Floor vehicles talk to a purge station by an infrared beam at 250 mm above the floor, and this part lets the beam through the steel door while hiding the cabinet's inside. It closes, from behind, an opening 208 mm wide and 101 high whose centre is 223 above the floor; from that centre, four M4 studs stand on the door at ±113 sideways and ±59.5 in height, 12 long, with a 5.5 mm flange 0.8 high at the root, and each must still take a 0.8 mm washer and a 5 mm high lock nut. A stiffener begins 148 mm to one side, the room stays between 18 and 28 °C, and 40 pieces are made a year.

The beam needs a material that is dark to the eye but clear to infrared, and dyed acrylic is both. The pane is flat and laser-cut, with no mould to pay for at 40 a year.

It measures 244 × 137 mm and laps the opening by 18 mm all round. The studs come through the middle of this lap, 9 mm from the pane's edge. The beam passes 27 mm above the centre and so 23.5 below the opening's upper edge.

The thickness is 5 mm. With washer and nut it takes 5 + 0.8 + 5 = 10.8 of the stud's 12 mm.

The holes are 6 mm, so they also clear the 5.5 mm flange at each stud's root and the pane lies flat on the door. The play lets the acrylic grow: over 10 K it gains about 0.12 mm on the steel between the outer studs, and each hole has 0.25 mm to spare on either side.

The part in FreeCAD (millimetres):

```python
"""Window. Dark acrylic that passes the infrared beam of the handoff unit."""

import FreeCAD as App
import Part
from FreeCAD import Vector

WINDOW_W = 208
WINDOW_H = 101
WINDOW_T = 5
WINDOW_LAP = 18
WINDOW_STUDS = [(i * (WINDOW_W + WINDOW_LAP) / 2, k * (WINDOW_H + WINDOW_LAP) / 2) for i in (-1, 1) for k in (-1, 1)]


def pad(size, z0, z1, radius):
    """A rectangle with round corners, extruded from z0 to z1."""
    width, height = size
    box = Part.makeBox(width, height, z1 - z0, Vector(-width / 2, -height / 2, z0))
    corners = [e for e in box.Edges if abs(e.BoundBox.ZLength - (z1 - z0)) < 1e-3]
    return box.makeFillet(radius, corners)


def drill(shape, d, depth, starts):
    return shape.cut([Part.makeCylinder(d / 2, depth, Vector(x, y, 0)) for x, y in starts])


def grown(size, by):
    return size[0] + by, size[1] + by


window = pad(grown((WINDOW_W, WINDOW_H), 2 * WINDOW_LAP), 0, WINDOW_T, 4)
window = drill(window, 6, WINDOW_T, WINDOW_STUDS)

result = window
Part.show(result)
```
